- Leads seven cables and hoses up through the turning waist of a robot and keeps the reducer's grease away from them.
- Datum: the floor of its seat in the fixed base, on the waist axis.
- Seat: 80 mm bore, 19 mm deep, with a 70 mm passage below it. The joint must hold grease.
- It passes through the reducer's fixed carrier (84 mm bore) and a gear (86 mm bore) that turns round it.
- A shaft seal 80 x 100 x 10 in the turret runs on it from 245 to 255 mm, at up to 14 rpm.
- A rubber grommet for a 70 mm bore closes its upper edge. A cable clamp begins at 273 mm.
- No load but the pressing in.
- 200 a year.

Inside, the passage below and the grommet ask for 70 mm; outside, the seal asks for 80. That leaves a 5 mm wall, so I turn the tube from heavy S355 tube rather than bore out solid bar.

It stands still while the gear and the turret turn round it. With 80 mm outside it clears the reducer by 2 mm all round and the gear by 3.

The foot is pressed in, which holds the tube and closes the grease room without a screw or ring. Only the first 24 mm are oversize, at 80.09 mm; the rest is 80 up to the taper at its top, as the seal needs.

The length is 261 mm. That carries the tube 6 mm past the seal and leaves 12 below the clamp for the grommet's rim. The foot and both ends of the bore have 1 mm chamfers. That leads the foot into its seat, but would be too little for the seal: it would leave the top edge 78 mm wide, and the seal's lip, which faces the grease and so the incoming tube, could catch on it and be cut or folded. So the top is tapered outside to 75.5 mm over the last 5 mm, at 24 degrees to the axis, which ends 1 mm clear of the seal. A flat 1.75 mm wide is left on top for the grommet's rim. The tube is blackened.

The model, in FreeCAD:

```python
"""Cable tube."""

import FreeCAD as App
import Part
from FreeCAD import Vector

TUBE_D, TUBE_BORE, TUBE_FOOT, TUBE_TOP = 80, 70, 184, 445  # the cable way through the waist
SEAL_LEAD_D, SEAL_LEAD_L = 75.5, 5  # the taper at its top, which opens the seal's lip

edge = 1
length = TUBE_TOP - TUBE_FOOT
foot_r, foot_l = (TUBE_D + 0.09) / 2, 24
bore_r = TUBE_BORE / 2

outside = [(foot_r - edge, 0), (foot_r, edge), (foot_r, foot_l - edge), (TUBE_D / 2, foot_l)]
taper = [(TUBE_D / 2, length - SEAL_LEAD_L), (SEAL_LEAD_D / 2, length)]  # in place of the top's outer chamfer
inside = [(bore_r + edge, length), (bore_r, length - edge), (bore_r, edge), (bore_r + edge, 0)]

# A section of corners (radius, height), revolved about Z
corners = [Vector(r, 0, z) for r, z in outside + taper + inside]
section = Part.Face(Part.makePolygon(corners + corners[:1]))

result = section.revolve(Vector(0, 0, 0), Vector(0, 0, 1), 360)
Part.show(result)
```
